In a pocket compass, a lever under the case turns a level carrier inside it through this shaft, 92° each way; 4,000 are needed a year, and nothing magnetic is allowed so near the needle. Measured up from the lever's underside, the lever is 1.6 mm thick with an 8.2 mm hole and an 11 mm recess 0.8 deep below, the case's 8 mm bore runs from 1.8 to 5.9, and the carrier's hole, 6.1 mm across its flats, from 6.1 to 7.2. An M4 stud with a flange comes down from above and clamps the carrier, a washer pulls the lever down with 8.5 N, a blow on the lever adds 19 N sideways, and rain must not pass the bore.

I turn it from free-cutting brass, which is non-magnetic and runs well in a plastic bore. The 7.96 mm journal has 0.04 mm of play. The 11.03 mm head presses into the lever's recess and takes the washer's pull on its shoulder.

A groove 6.35 mm across and 1.4 wide takes an O-ring of 1 mm cord. In the 8 mm bore the ring has 0.825 mm of room, a squeeze of about 17%.

Two flats, 6 mm apart, start at 6.1 mm and turn the carrier. The shaft ends at 7.0, which is 0.2 mm below the carrier's top, so the stud's flange bears on the carrier and not on the shaft. The M4 thread runs right through and leaves 1 mm of brass at the flats, so the stud must be sealed in it against rain.

CAD program (FreeCAD, mm):

```python
"""Spindle. Its knurled head is pressed into the rear lever, and its flats turn the carrier."""

import FreeCAD as App
import Part
from FreeCAD import Vector

GLAND_D = 6.35
GLAND_W = 1.4
CARRIER_H = 2
SPINDLE_D = 7.96
SPINDLE_FLATS = 6
SPINDLE_L = 7
HEAD_D = 11
HEAD_T = 0.8
SPINDLE_GLAND = 3.6
FLATS_Z = 6.4
HANDLE_Z = 0.3
THREAD_D = 4
PRESS = 0.03


head = Part.makeCylinder((HEAD_D + PRESS) / 2, HEAD_T)
shaft = Part.makeCylinder(SPINDLE_D / 2, SPINDLE_L - HEAD_T, Vector(0, 0, HEAD_T))
top_edges = [e for e in shaft.Edges if e.BoundBox.ZMin > SPINDLE_L - 0.1]
shaft = shaft.makeChamfer(0.3, top_edges)
spindle = head.fuse(shaft)

gland_pos = Vector(0, 0, SPINDLE_GLAND - HANDLE_Z)
gland = Part.makeCylinder(HEAD_D / 2, GLAND_W, gland_pos).cut(
    Part.makeCylinder(GLAND_D / 2, GLAND_W, gland_pos)
)

flats = [
    Part.makeBox(HEAD_D, HEAD_D, CARRIER_H, Vector(-HEAD_D / 2, y, FLATS_Z - HANDLE_Z))
    for y in (SPINDLE_FLATS / 2, -SPINDLE_FLATS / 2 - HEAD_D)
]

spindle = spindle.cut(gland).cut(flats[0]).cut(flats[1])
spindle = spindle.cut(Part.makeCylinder(THREAD_D / 2, SPINDLE_L + 2, Vector(0, 0, -1)))  # M4

result = spindle.removeSplitter()
Part.show(result)
```
